Each corner of a robot's base rides on a swivel castor with a 44 mm head and an M12 stem 25 mm long, and this part hangs it from the side of an upright steel beam. From the swivel axis and the head's top face, the beam's outer face is 103 mm inboard and reaches at least 41 mm up; a sloping cover above leaves 11 mm of height at 22 mm outboard. The wheel touches the floor 30 mm off the swivel axis, in any direction, with up to 460 N when someone leans on the robot, and 800 of these parts are used a year.

At worst the wheel trails outward, so 460 N act 133 mm from the beam: 61 N m. In a plate 76 mm wide and 8 mm thick, with a modulus of 76 x 8² / 6 = 811 mm³, that is 75 MPa, about a third of the yield of S235. I therefore bend one 8 mm strip to an L and leave out gussets, which would add pieces and welds to 800 brackets a year.

- The upright leg lies flat on the beam and ends 41 mm up, as high as the beam is sure to reach. It is welded there.
- The level leg runs 22 mm past the swivel axis, so it covers the castor's whole head. Its outer corners have 8 mm radii.
- The inside bend radius is 10 mm.
- The stem passes a 12.5 mm hole. After 8 mm of plate, 17 mm of thread remain for a 12 mm high flange nut.

The L is symmetrical, so the same piece fits all four corners.

The model, in FreeCAD:

```python
"""Castor bracket. Its origin is on the castor's head; the leg is welded to a web."""

import FreeCAD as App
import Part
from FreeCAD import Vector

WEB_Y = 98
WEB_T = 5
WEB_OUT = WEB_Y + WEB_T
WEB_LOW = 141
CASTOR_Y = 206
CASTOR_HOLE = 12.5
BRACKET_T, BRACKET_R, BRACKET_W, BRACKET_TIP = 8, 10, 76, 228


def edges_at(shape, y, z):
    """Edges whose centre is at the given y and z."""
    return [e for e in shape.Edges
            if abs(e.CenterOfMass.y - y) < 1e-3 and abs(e.CenterOfMass.z - z) < 1e-3]


STEM_CASTOR_H = 100  # height from the floor to the head's top

root = WEB_OUT - CASTOR_Y
tip = BRACKET_TIP - CASTOR_Y
top = WEB_LOW - STEM_CASTOR_H

section = [
    (root, top),
    (root, 0),
    (tip, 0),
    (tip, BRACKET_T),
    (root + BRACKET_T, BRACKET_T),
    (root + BRACKET_T, top),
]
points = [Vector(-BRACKET_W / 2, y, z) for y, z in section]
bracket = Part.Face(Part.makePolygon(points + points[:1])).extrude(Vector(BRACKET_W, 0, 0))

# the bend, outside and inside
bracket = bracket.makeFillet(BRACKET_R + BRACKET_T, edges_at(bracket, root, 0))
bracket = bracket.makeFillet(BRACKET_R, edges_at(bracket, root + BRACKET_T, BRACKET_T))

# the corners of the tip
bracket = bracket.makeFillet(8, edges_at(bracket, tip, BRACKET_T / 2))

hole = Part.makeCylinder(CASTOR_HOLE / 2, BRACKET_T + 2, Vector(0, 0, -1))
result = bracket.cut(hole)
Part.show(result)
```
